This mount keeps the gearbox of an electric car from turning about its axle. It links a 22 mm steel cross tube to an M8 screw in the gearbox's flat side face. Seen from the side and measured from the tube's axis, the screw sits 59.5 mm to the rear and 90 mm up. The mount lies flat against that face, which is square to the tube. Driving forward pulls it with 1.5 kN along the line from tube to screw; reversing pushes it. It gets wet from the road. Ten a year are needed.

The load runs along the line from tube to screw, so I make the lug a straight strip on that line, 107.9 mm from centre to centre. The force then passes through the tube's axis and does not twist it.

It is cut by laser from 4.76 mm S355 and welded to the tube in a saddle of 22 mm. After welding, both are powder-coated against the wet. The strip is 26 mm wide with a 9 mm hole. Beside the hole, 17 x 4.76 mm carry 1.5 kN at 19 MPa. The gearbox pulls at the strip's face, 2.4 mm off its middle, which adds about 56 MPa of bending there.

Pushed in reverse, a strip this thin might buckle. Even with its far end taken as free, it stands about 10 kN, so it needs no rib or fold.

The model, in CadQuery:

```python
"""Front drive lug. x runs from the tube's axis to the screw, z along the tube."""

import math

import cadquery as cq

TYRE_R = 270
POST = (22, 1.5)
LUG_T = 4.76
CLEAR = {3: 3.4, 4: 4.5, 5: 5.5, 6: 6.6, 8: 9, 10: 11}
BOTTOM_Z = 158
WAIST_Z = 400
TAIL_Y = -90
BOTTOM_CROSS_Y = (0, 235, 560, 860)
DIFF_Y = -30
FIRST_MODULE, MOTOR_TEETH, WHEEL_TEETH = 2, 19, 53
FINAL_MODULE, LAY_TEETH, RING_TEETH = 2.5, 19, 59
LAY_AT = FINAL_MODULE * (LAY_TEETH + RING_TEETH) / 2
MOTOR_AT = LAY_AT + FIRST_MODULE * (MOTOR_TEETH + WHEEL_TEETH) / 2
CASE_BOLT_R = 89
CASE_STAY = (MOTOR_AT + 36, -22)


def tube_lug(tube_d, reach, hole, half, root):
    """A lug that saddles a tube at the origin."""
    return (
        cq.Workplane("XY")
        .moveTo(root, -half)
        .lineTo(reach, -half)
        .threePointArc((reach + half, 0), (reach, half))
        .lineTo(root, half)
        .close()
        .moveTo(reach, 0)
        .circle(hole / 2)
        .extrude(LUG_T / 2, both=True)
        .cut(cq.Workplane("XY").circle(tube_d / 2).extrude(LUG_T, both=True))
    )


DRIVE_MOUNTS = {"Lower drive lug": ((BOTTOM_CROSS_Y[0], BOTTOM_Z), (DIFF_Y, TYRE_R - CASE_BOLT_R)),
                "Upper drive lug": ((TAIL_Y, WAIST_Z), (DIFF_Y, TYRE_R + CASE_BOLT_R)),
                "Front drive lug": ((BOTTOM_CROSS_Y[1], BOTTOM_Z), (DIFF_Y + CASE_STAY[0], TYRE_R + CASE_STAY[1]))}
name = "Front drive lug"

root, eye = DRIVE_MOUNTS[name]

result = tube_lug(POST[0], math.dist(root, eye), CLEAR[8], 13, 6)
```
